At the end of a welding robot's upper arm, a wrist 131 mm wide (y −64 to 67, with a 114 mm round recess to y −52 on the bend axis) must swing 90° up and 135° down while a 22 mm torch cable passes down the middle. Measured from the bend axis, with x forward, this part bolts at x −370 mm to a 156 mm round flange with a 70 mm pilot, eight M6 on a 132 mm circle, a 6 mm dowel at y −66 and, at y 52, a 22 mm hole for the motors' leads. On the right it takes a reducer (spigot 70, six M4 on 80, seat at y −64), on the left a trunnion (spigot 34, four M4 on 60, seat at y 76.5). It also houses two motors, 40 mm square and 96 long, on belt centres of 256 and 309 mm, each on a slotted plate of 72 × 42 mm that is held by four M4 and tensions its belt. The flange passes up to 210 N m of roll torque. Spatter and dust surround it; make 1,500 a year.

Mass out here loads every axis behind it, so the fork is A356, sand-cast and parted in its middle plane. Two cheeks leave an opening from y −67 to 70.5, which clears the wrist by 3 mm or more without machining their inner faces.

The motors lie crosswise, one from each side. Together they are longer than the fork is wide, so they can't share an axis; the two belt lengths set them 54 mm apart along the arm. Both sit 57 mm above the centreline, in a hump, and the cable passes beneath.

Belts run in recesses on the outer faces, inside a 10 mm rim for the covers. The right belt's milled channel leaves 4 mm of cheek, so the reducer has a 108 mm boss of its own behind it.

At about 10 kN a screw, the rear joint holds 8 × 10 kN × 0.15 × 66 mm = 790 N m by friction. The trunnion's seat is centred on the reducer's bore.

CAD program (CadQuery, mm):

```python
"""Fork."""

import cadquery as cq
from math import acos, asin, atan2, cos, degrees, hypot, pi, radians, sin, sqrt, tan


def polar(r, angle, at=(0, 0)):
    return at[0] + r * cos(radians(angle)), at[1] + r * sin(radians(angle))


def bolt_circle(d, count, start=0, at=(0, 0)):
    return [polar(d / 2, start + 360 * k / count, at) for k in range(count)]


def grid(us, vs):
    return [(u, v) for u in us for v in vs]


def both(size):
    return -size, size


def swung(points, angle, at=(0, 0)):
    return [polar(hypot(u, v), degrees(atan2(v, u)) + angle, at) for u, v in points]


PITCH = {3: 0.5, 4: 0.7, 5: 0.8, 6: 1, 8: 1.25, 10: 1.5, 12: 1.75, 16: 2}
TAP_DRILL = {3: 2.5, 4: 3.3, 5: 4.2, 6: 5, 8: 6.8, 10: 8.5, 12: 10.2, 16: 14}
TAP_RUN_OUT = 2.5  # pitches of drilled hole under a thread
LEAD_IN = 0.5
DRAFT, LINK_DRAFT = 1.5, 1  # degrees: on covers, bosses and pockets, and on the links' long walls
SLOPE = tan(radians(LINK_DRAFT))
ZERO_DOT = (3, 1)
UPPER_ARM_L = 1082
PASSAGE = 50  # clear bore for the torch cable
BARREL_R = 78
TUBE_X = (298, 712)
FORK_SCREWS = [polar(66, a + b) for a in (90, 270) for b in (-42, -22, 22, 42)]
FORK_DOWEL = (-66, 0)
FORK_PILOT = 70
LEAD_WAY = (52, 0)
FORK_X = TUBE_X[1] - UPPER_ARM_L
FORK_Y = (-75, 85)
FORK_RIM = 10
FORK_GAP = (-67, 70.5)  # the cheeks stay as cast inside, 3 or more from the wrist's machined sides
FORK_SIDE = [(0, 0, 56), (-32, 156, -100), (-275, -150, 250), (-343, 75, 25), (-343, 12, 25), (-255, -143, -150)]
FORK_ROOM = [(-355, 13, 6), (-221, 13, 6), (-221, 89, 6), (-270, 95, 100), (-355, 94, 12)]  # for the two motors
FORK_COVER_SCREWS = [polar(50.5, 32), polar(50.5, -48), (-70, 56.5), (-175, 78.5), (-280, 94.5), (-357, 89), (-357, -2), (-255, 12.5), (-160, -8), (-70, -33)]
BELT_FLOOR, BELT_SEAT = (-71, 79), (-64, 74)  # right: bend, in a milled channel; left: twist, over a cast floor
BELT_PITCH = 3
BELT_TEETH = (211, 246)
PULLEY_TEETH = (32, 48)
PULLEY_R = [n * BELT_PITCH / (2 * pi) for n in PULLEY_TEETH]
WRIST_MOTOR_Z = 57


def belt_centres(teeth):
    free = teeth * BELT_PITCH - pi * sum(PULLEY_R)
    return (free + sqrt(free**2 - 8 * (PULLEY_R[1] - PULLEY_R[0]) ** 2)) / 4


BELT_WAY = [180 - degrees(asin(WRIST_MOTOR_Z / belt_centres(n))) for n in BELT_TEETH]
WRIST_MOTORS = [polar(belt_centres(n), way) for n, way in zip(BELT_TEETH, BELT_WAY)]
BELT_ROOMS = [[(0, 0, 27), (*motor, 21)] for motor in WRIST_MOTORS]
MOTOR_PLATE_SLOTS = [(u, v) for u, spread in zip(both(29.5), (8, 14)) for v in both(spread)]  # the front pair is reached between the belt's strands
BEND_UNIT_D = 70
BEND_FLANGE = (88, 5)
BEND_BOSS_D, BEND_BOSS_Y = 108, -55
BEND_UNIT_PCD = 80
BEND_UNIT_SCREWS = bolt_circle(BEND_UNIT_PCD, 6, BELT_WAY[0])
TRUNNION_FLANGE, TRUNNION_SEAT = (70, 4), 76.5
TRUNNION_PCD = 60
TRUNNION_SCREWS = bolt_circle(TRUNNION_PCD, 4, BELT_WAY[1])
BEND_BEARING = (30, 42, 7)
FORK_TOP_SCREWS, FORK_TOP_Z = [(-166, -64), (-166, 68)], 85  # they close the holes for a cable guide
INDEX_X, INDEX_Y = 58, 77.5  # the oval pad on the left cheek's nose, with the bend's zero between two screws
INDEX_SCREWS = grid([INDEX_Y], both(16))


def plate_seat(k, half_length, half_width, r):
    corners = [(half_length - r, half_width - r), (r - half_length, half_width - r), (r - half_length, r - half_width), (half_length - r, r - half_width)]
    return [(*p, r) for p in swung(corners, BELT_WAY[k], WRIST_MOTORS[k])]


def point(side, level, u=0, v=0):
    return {"X": (level, u, v), "Y": (u, level, v), "Z": (u, v, level)}[side[-1]]


def outward(side):
    return point(side, -1 if side[0] == "-" else 1)


def spot(side, level, at=(0, 0)):
    """A place on a face: z points out of it."""
    return cq.Location(cq.Plane(point(side, level, *at), normal=outward(side)))


def tangents(arcs):
    """Where the straight runs leave and meet the arcs (u, v, r), which go round anticlockwise; r < 0 is hollow, r = 0 a corner."""
    runs = []
    for (u, v, r), (u2, v2, r2) in zip(arcs, arcs[1:] + arcs[:1]):
        normal = degrees(atan2(v2 - v, u2 - u) - acos((r - r2) / hypot(u2 - u, v2 - v)))
        runs.append((polar(r, normal, (u, v)), polar(r2, normal, (u2, v2)), normal))
    return runs


def contour(workplane, arcs, grow=0):
    """The wire made of these arcs and the tangents between them."""
    arcs = [(u, v, r + grow) for u, v, r in arcs]
    runs = tangents(arcs)
    wire = workplane.moveTo(*runs[-1][1])
    for (u, v, r), (_, _, before), (end, onward, after) in zip(arcs, runs[-1:] + runs, runs):
        if r:
            turn = (after - before) % 360 if r > 0 else -((before - after) % 360)
            wire = wire.threePointArc(polar(r, before + turn / 2, (u, v)), end)
        wire = wire.lineTo(*onward)
    return wire.close()


def corner_arcs(corners):
    """The arcs of a polygon whose corners are (u, v) or (u, v, radius)."""
    if sum(a[0] * b[1] - a[1] * b[0] for a, b in zip(corners, corners[1:] + corners[:1])) < 0:
        corners = corners[::-1]
    arcs = []
    for a, b, c in zip(corners[-1:] + corners, corners, corners[1:] + corners[:1]):
        come, go = degrees(atan2(b[1] - a[1], b[0] - a[0])), degrees(atan2(c[1] - b[1], c[0] - b[0]))
        turn = (go - come + 180) % 360 - 180
        r = (b[2] if turn > 0 else -b[2]) if len(b) > 2 else 0
        arcs.append((*polar(r / cos(radians(turn / 2)), come + turn / 2 + 90, b), r))
    return arcs


def prism(arcs, start, end, grow=0, draft=0):
    """Extrudes a contour along y from one level to another; `draft` narrows it."""
    return contour(cq.Workplane("XZ", origin=(0, start, 0)), arcs, grow).extrude(start - end, taper=draft)


def parted(arcs, start, end, grow=0):
    """A cast prism: it has the contour's size at the parting, and narrows toward both ends."""
    return prism(arcs, 0, start, grow, LINK_DRAFT).union(prism(arcs, 0, end, grow, LINK_DRAFT))


def holes(side, level, points, section):
    """Cutters with a section of corners (r, z), whose mouth is at z = 0."""
    cutter = cq.Workplane("XZ").polyline(section).close().revolve(360, (0, 0, 0), (0, 1, 0)).val()
    return [cutter.moved(spot(side, level, p)) for p in points]


def bore(side, level, d, depth, fit=False):
    r, above = d / 2, 0.5
    mouth = [(r, -LEAD_IN), (r + LEAD_IN, 0), (r + LEAD_IN, above)] if fit else [(r, above)]
    return holes(side, level, [(0, 0)], [(0, above), (0, -depth), (r, -depth), *mouth])


def tapped(side, level, points, d, depth):
    r, above = d / 2, 0.5
    core, floor = TAP_DRILL[d] / 2, depth + TAP_RUN_OUT * PITCH[d]
    return holes(side, level, points, [(0, above), (0, -floor - core * tan(radians(20))), (core, -floor), (core, -depth), (r, -depth), (r, above)])


def reamed(side, level, points, d, depth):
    r, above = d / 2, 0.5
    return holes(side, level, points, [(0, above), (0, -depth - 1 - (r - 0.1) * tan(radians(20))), (r - 0.1, -depth - 1), (r - 0.1, -depth), (r, -depth), (r, above)])


def drilled(side, level, points, d, depth):
    r, above = d / 2, 0.5
    return holes(side, level, points, [(0, above), (0, -depth - 0.5), (r, -depth - 0.5), (r, above)])


def pocket(side, level, arcs, depth):
    sign = sum(outward(side))
    return prism(arcs, level + sign * 0.5, level - sign * depth).vals()


def fork_casting():
    """It parts in the middle plane."""
    right, left = FORK_GAP
    end_face = cq.Workplane("YZ", origin=(FORK_X, 0, 0))
    opening = (
        cq.Workplane("XY", origin=(0, 0, -100))
        .moveTo(-118, left)
        .ellipseArc(88, (left - right) / 2, 90, 270)
        .lineTo(-118 + 220, right)
        .lineTo(-118 + 220, left)
        .close()
        .extrude(220)
    )
    motor_room = parted(corner_arcs(FORK_ROOM), BELT_SEAT[0] + 8, BELT_SEAT[1] - 8).cut(
        end_face.circle((PASSAGE + 14) / 2).extrude(-200 - FORK_X)
    )
    barrel = contour(
        cq.Workplane("XY"),
        corner_arcs([(FORK_X, 0), (FORK_X, BARREL_R), (FORK_X + 14, BARREL_R, 4), (FORK_X + 58, 30), (FORK_X + 58, 0)]),
    ).revolve(360, (0, 0, 0), (1, 0, 0))
    slab = cq.Workplane("XY").box(500, FORK_Y[1] - FORK_Y[0], 220, centered=False).translate((-400, FORK_Y[0], -100))
    bend_boss = (
        cq.Workplane("XZ", origin=(0, right - 2, 0))
        .circle(BEND_BOSS_D / 2)
        .extrude(right - 2 - BEND_BOSS_Y, taper=DRAFT)
        .faces(">Y")
        .edges()
        .fillet(2)
    )
    top_pads = cq.Workplane("XY", origin=(0, 0, FORK_TOP_Z - 8)).pushPoints(FORK_TOP_SCREWS).circle(7).extrude(8)
    index_pad = cq.Workplane("YZ", origin=(INDEX_X - 10, 0, 0)).center(INDEX_Y, 0).slot2D(32 + 13, 13, 90).extrude(10)
    lead_way = (
        contour(end_face, [(*LEAD_WAY, 10), (LEAD_WAY[0] - 2, 24, 10)])
        .extrude(36)
        .faces(">X")
        .edges()
        .fillet(6)
    )

    fork = (
        parted(FORK_SIDE, *FORK_Y, grow=SLOPE * FORK_Y[1])
        .union(barrel)
        .intersect(slab)
        .cut(opening)
        .union(bend_boss)
        .union(top_pads)
        .union(index_pad)
        .cut(prism(FORK_SIDE, FORK_Y[1], BELT_FLOOR[1], -FORK_RIM, DRAFT))
        .cut(motor_room)
    )
    for k, face in enumerate(FORK_Y):
        fork = fork.cut(prism(plate_seat(k, 24, 22, 4), 0.7 * face, face, draft=LINK_DRAFT))
    return fork.cut(end_face.circle((PASSAGE + 4) / 2).extrude(-150 - FORK_X)).cut(lead_way)


FORK_CUTS = [
    *pocket("-Y", FORK_Y[0], BELT_ROOMS[0], BELT_FLOOR[0] - FORK_Y[0]),
    *bore("-Y", FORK_Y[0], BEND_FLANGE[0] + 2, BELT_SEAT[0] - FORK_Y[0]),
    *bore("-Y", BELT_SEAT[0], BEND_UNIT_D, BEND_BOSS_Y - BELT_SEAT[0] + 1, fit=True),  # the trunnion's seat is centred on it
    *pocket("-Y", FORK_Y[0], plate_seat(0, 38, 23, 5), BELT_SEAT[0] - FORK_Y[0]),
    *tapped("-Y", FORK_Y[0], FORK_COVER_SCREWS, 4, 11),
    *tapped("-Y", BELT_SEAT[0], BEND_UNIT_SCREWS + swung(MOTOR_PLATE_SLOTS, BELT_WAY[0], WRIST_MOTORS[0]), 4, 11),
    *bore("+Y", BELT_FLOOR[1], TRUNNION_FLANGE[0] + 2, BELT_FLOOR[1] - TRUNNION_SEAT),
    *bore("+Y", TRUNNION_SEAT, BEND_BEARING[0] + 4, TRUNNION_SEAT - FORK_GAP[1] + 2, fit=True),
    *pocket("+Y", FORK_Y[1], plate_seat(1, 38, 23, 5), FORK_Y[1] - BELT_SEAT[1]),
    *tapped("+Y", FORK_Y[1], FORK_COVER_SCREWS, 4, 11),
    *tapped("+Y", TRUNNION_SEAT, TRUNNION_SCREWS, 4, 11),
    *tapped("+Y", BELT_SEAT[1], swung(MOTOR_PLATE_SLOTS, BELT_WAY[1], WRIST_MOTORS[1]), 4, 11),
    *bore("-X", FORK_X, FORK_PILOT, 5, fit=True),
    *tapped("-X", FORK_X, FORK_SCREWS, 6, 14),
    *reamed("-X", FORK_X, [FORK_DOWEL], 6, 9),
]
FORK_JIG_CUTS = [
    *tapped("+Z", FORK_TOP_Z, FORK_TOP_SCREWS, 5, 9),
    *tapped("+X", INDEX_X, INDEX_SCREWS, 4, 7.5),
    *drilled("+X", INDEX_X, [(INDEX_Y, 0)], *ZERO_DOT),
]

blank = fork_casting()

result = blank.cut(cq.Workplane("XY").newObject(FORK_CUTS + FORK_JIG_CUTS))
```
